- Lower support of a dropout fuseholder: a pivot, a seat for its contacts and a 100 A conductor.
- Datum: M10 bolt axis on the support arm's lower face.
- Arm: 25 wide, ends 19.5 forward. It has a notch 6 wide and 7 deep in its front end, and 4 mm pegs, 3.5 high, 14 forward and 7.5 aside, and 12 behind.
- Pivot axis: 62.5 forward, 43.5 below. The holder's journals are 11.5 across, with flats 9.5 apart from 29.2 to 34.5 either side of the middle, and shoulders inside that.
- The flats stand 12 degrees from vertical, tops toward the arm, only when the holder hangs open. It must lift out upward then, and at no other angle.
- A 28 mm wide eye on the holder rises in front of the arm.
- Contacts: 4 mm rivets 29.5 and 37.5 forward, 24.5 either side.
- Copper strap to the terminal: 30 wide, clamped under this part by the same bolt, from 14 forward out to the rear.
- Stick load 200 N. Outdoors. 100,000 a year.

Pivot pockets, contact seats and locating ribs belong in one conducting piece that does not rust. Aluminium bronze, investment cast, gives that; rivet holes are drilled in a jig.

Two 3.5 mm side walls, 60 mm apart inside, stand on the journals' flatted length. Each has a 12.1 mm pocket and a throat only 10 mm wide, slanted 12 degrees. The 9.5 mm flats pass it when the holder hangs; at other angles the 11.5 mm round does not.

The top plate is 5 mm thick. A 36 mm gap in its front clears the holder's eye, and the metal left beside the gap, less the rivet holes, is at least 2 × 11 × 5 = 110 mm², ample for 100 A.

Ribs 25.6 mm apart straddle the arm and a 5.2 mm peg enters its notch, so a single bolt cannot let the hinge turn. A 6 mm hole clears the arm's off-centre peg.

The model, in CadQuery:

```python
"""Hinge. Origin on the bolt's axis in the arm's lower face; -x is forward, +y is down and z runs across."""

from math import cos, radians, sin
import cadquery as cq


def polar(r, angle, about=(0, 0)):
    return about[0] + r * cos(radians(angle)), about[1] + r * sin(radians(angle))


ARM_Y = 141
ARM_END = -77
ARM_NOTCH = 6
BOLT_X, BOLT_HOLE = -57.5, 11
PEGS = ((12, 0), (-14, 7.5))
PEG_D = 4
PIVOT = (-120, 184.5)
JOURNAL_D = 11.5
FLATS = 9.5
STRIP_W = 30
RIVET_HOLE = 4.1
JAW = (PIVOT[0] - BOLT_X, PIVOT[1] - ARM_Y)
JAW_R, HINGE_T, HINGE_WALL, HINGE_Z = JOURNAL_D / 2 + 0.3, 5, 3.5, 33.5
THROAT_W, THROAT_SLANT, THROAT_L = FLATS + 0.5, 12, 4.5
THROAT = [polar(along, THROAT_SLANT - 90, polar(side * THROAT_W / 2, THROAT_SLANT, JAW)) for side, along in ((-1, THROAT_L), (-1, 0), (1, 0), (1, THROAT_L))]
HINGE_FRONT, HINGE_KNEE, HINGE_REAR, HINGE_REAR_Z = -50.5, -19.5, 9.5, 15
HINGE_SIDE = ((HINGE_FRONT, 0), (HINGE_REAR, 0), (HINGE_REAR, HINGE_T), (5.5, HINGE_T), (HINGE_KNEE - 1, 24.5, 6), (-55, 60, 12), (-74.5, 57, 14), (-75.5, 13, 1.5),
              (-72, 12.5, 1.5), (-66.3, 34, 4), *THROAT, (-52, 37, 4))
HINGE_GAP = ((-80, 18), (-32.5, 18), (-32.5, 15.5), (HINGE_KNEE, 15.5))
HINGE_GUIDE, GUIDE_H = ((-32.5, 15.5), (HINGE_KNEE, 15.5), (-17, 12.8), (-0.5, 12.8, 1), (-0.5, 16, 1), (-18, 19, 10), (-32.5, 19, 1)), 3
HINGE_RIB, RIB_H = ((-52.5, 47.5, 1), (-28.5, 14, 2), (-21.5, 14, 1), (-21.5, 17.5, 1), (-26.5, 17.5, 2), (-49.5, 49.5, 1)), 1.5
CONTACT_Z = 24.5
CONTACT_RIVETS = (-37.5, -29.5)


def outline(corners):
    """A sketch from corners (x, y) or (x, y, radius)."""
    points = [cq.Vector(c[0], c[1], 0) for c in corners]
    sketch = cq.Sketch().face(cq.Wire.makePolygon(points, close=True))
    for x, y, *radius in corners:
        if any(radius):
            corner = cq.selectors.NearestToPointSelector((x, y, 0))
            sketch = sketch.reset().vertices(corner).fillet(radius[0])
    return sketch.reset()


def mirrored(half):
    """Corners of a shape that is symmetric about its first axis."""
    return (*half, *[(c[0], -c[1], *c[2:]) for c in reversed(half)])


def across(y):
    """The workplane square to y, with local x along x and its normal toward +y."""
    return cq.Workplane(cq.Plane(origin=(0, y, 0), xDir=(1, 0, 0), normal=(0, 1, 0)))


RIVET_PLACES = [(x, side * CONTACT_Z) for side in (1, -1) for x in CONTACT_RIVETS]

inner = HINGE_Z - HINGE_WALL
side_profile = outline(HINGE_SIDE).push([JAW]).circle(JAW_R, mode="s").reset()
hinge = cq.Workplane("XY").placeSketch(side_profile).extrude(HINGE_Z, both=True)
hinge = hinge.intersect(
    across(0)
    .placeSketch(outline(mirrored(((-80, HINGE_Z), (HINGE_KNEE, HINGE_Z, 8), (HINGE_REAR, HINGE_REAR_Z, 1.5)))))
    .extrude(70)
)
hinge = hinge.cut(
    across(HINGE_T)
    .placeSketch(outline(mirrored(((-80, inner), (HINGE_KNEE - 1, inner, 4.5), (2.5, STRIP_W / 2 + 0.5), (HINGE_REAR, STRIP_W / 2 + 0.5)))))
    .extrude(70)
)
hinge = hinge.cut(across(0).placeSketch(outline(mirrored(HINGE_GAP))).extrude(HINGE_T))

# ribs and a peg square the hinge on the arm
guide = across(0).placeSketch(outline(HINGE_GUIDE)).extrude(-GUIDE_H)
peg = (
    across(0)
    .center(ARM_END - BOLT_X + ARM_NOTCH / 2 + 0.3, 0)
    .circle(ARM_NOTCH / 2 - 0.4)
    .extrude(-GUIDE_H)
)
hinge = hinge.union(guide).union(guide.mirror("XY")).union(peg)

for start in (HINGE_Z - 1, -HINGE_Z - RIB_H):
    hinge = hinge.union(
        cq.Workplane("XY").workplane(offset=start).placeSketch(outline(HINGE_RIB)).extrude(RIB_H + 1)
    )

hinge = hinge.cut(across(0).circle(BOLT_HOLE / 2).extrude(HINGE_T))
hinge = hinge.cut(across(0).center(PEGS[1][0], -PEGS[1][1]).circle((PEG_D + 2) / 2).extrude(HINGE_T))
hinge = hinge.cut(across(0).pushPoints(RIVET_PLACES).circle(RIVET_HOLE / 2).extrude(HINGE_T))

result = hinge
```
